A puller's jaw swings on this piece, and an M8 bolt through it is tightened to 20 N m, about 12.5 kN. However tight the nut is, the jaw must keep the same light friction.

Along the bolt, starting from the inner face of the cheek at the bolt's head, come these:

- the jaw's eye, 10 +-0.05 mm thick, bore 12.2 mm
- a disc spring, bore 12.2 mm, flat at 0.7 mm and 1.6 mm high when free, best at about 1.2 mm
- the second cheek, 4 +-0.15 mm thick, hole 12.2 mm
- an M8 washer and the nut

The first cheek has only an 8.4 mm hole. The jaw pulls across the pivot with 8.33 kN, and half of that goes into each cheek. The piece is put in from the nut's side. Three go in each tool, 30,000 a year.

The clamping force has to bypass the jaw, so the sleeve runs from the first cheek, through eye, spring and second cheek, to the washer. Its length sets the spring's room: 15.2 - 10 - 4 = 1.2 mm. Held to +-0.05 mm, it keeps that room between 0.95 and 1.45 mm with the other tolerances, so the spring is never flat or free.

The outside is 12 mm, a stock bar size that fits freely in the 12.2 mm holes, and the bore is 8.4 mm for the bolt. The end that bears on the first cheek carries 12.5 kN / 50 mm2 = 250 MPa. In the second cheek the sleeve bears with 4.17 kN over about 12 x 3.8 mm, or 91 MPa.

I use 42CrMo4 bar as sold, at about 30 HRC. It needs no hardening afterwards, so the length stays true. The sleeve is drilled, parted off, faced against a stop, tumbled and blackened. Chamfers of 0.2 mm lead it in.

CAD program (CadQuery, mm):

```python
"""Sleeve."""

import cadquery as cq

BOLT_HOLE = 8.4
SLEEVE_D, SLEEVE_L, SLEEVE_CHAMFER = 12, 15.2, 0.2  # goes in through the cheek on the nut's side, and ends under the washer

result = (
    cq.Workplane("XY")
    .circle(SLEEVE_D / 2)
    .extrude(SLEEVE_L)
    .edges("%CIRCLE")
    .chamfer(SLEEVE_CHAMFER)
    .faces(">Z")
    .workplane()
    .hole(BOLT_HOLE)
)
```
